At the tip of each drone arm, two flat motor plates lie above and below a round tube. This part fills the space between tube and plate and grips the tube from one side; a second piece of the same kind faces it.

Datum: the tube's axis.
- The tube is carbon, 16 mm outside diameter.
- M2.5 bolts pass through both plates, 10.5 mm either side of the axis and square to the plates.
- Motor screw heads under a plate need at least 3 mm between plate and tube.
- The tube's end must carry 10.8 N of thrust without the mount turning or sliding.
- Owners level the mount once, then tighten it.
- Each drone takes sixteen, so 4,800 a year, with no money for a tool. Weight at the tip matters. Outdoor use.

With 4,800 a year and no tool, the piece should be a flat profile that nests in sheet. I rout it from 5 mm 6061 plate, and it takes its form in one cut. Only the two bolt holes run in the plane of the sheet, so they are drilled afterwards in a jig.

The half is 26 mm wide and its flat top stands 11.5 mm from the tube's axis. That leaves 3.5 mm over the tube for the motor screw heads.

The split face stops 0.25 mm short of the axis. Two facing halves therefore keep a 0.5 mm gap, and the bolts squeeze the tube before the halves can meet.

The 2.7 mm holes leave 1.15 mm of metal toward the tube, toward the outer side and on both flat faces. The wall is thin but even, and the bolts load it mainly in compression.

The model, in CadQuery:

```python
"""Tube clamp."""

import cadquery as cq

M2_5 = 2.5
CLEAR = {M2_5: 2.7}
TUBE_D = 16
CLAMP_BOLTS = 21
CLAMP_W, CLAMP_H, CLAMP_T, CLAMP_R = 26, 23, 5, 0.5
CLAMP_GAP = 0.5  # left between the halves, so that the bolts squeeze the tube


def clamp_outline():
    """One half of a 16 mm tube clamp, about the tube's axis."""
    return (
        cq.Sketch()
        .push([(0, (CLAMP_H + CLAMP_GAP) / 4)])
        .rect(CLAMP_W, (CLAMP_H - CLAMP_GAP) / 2)
        .reset()
        .vertices(">Y")
        .fillet(CLAMP_R)
        .reset()
        .circle(TUBE_D / 2, mode="s")
    )


clamp = cq.Workplane("XY").placeSketch(clamp_outline()).extrude(CLAMP_T / 2, both=True)
bolts = (
    cq.Workplane("XZ")
    .pushPoints([(-CLAMP_BOLTS / 2, 0), (CLAMP_BOLTS / 2, 0)])
    .circle(CLEAR[M2_5] / 2)
    .extrude(-CLAMP_H)
)

result = clamp.cut(bolts)
```
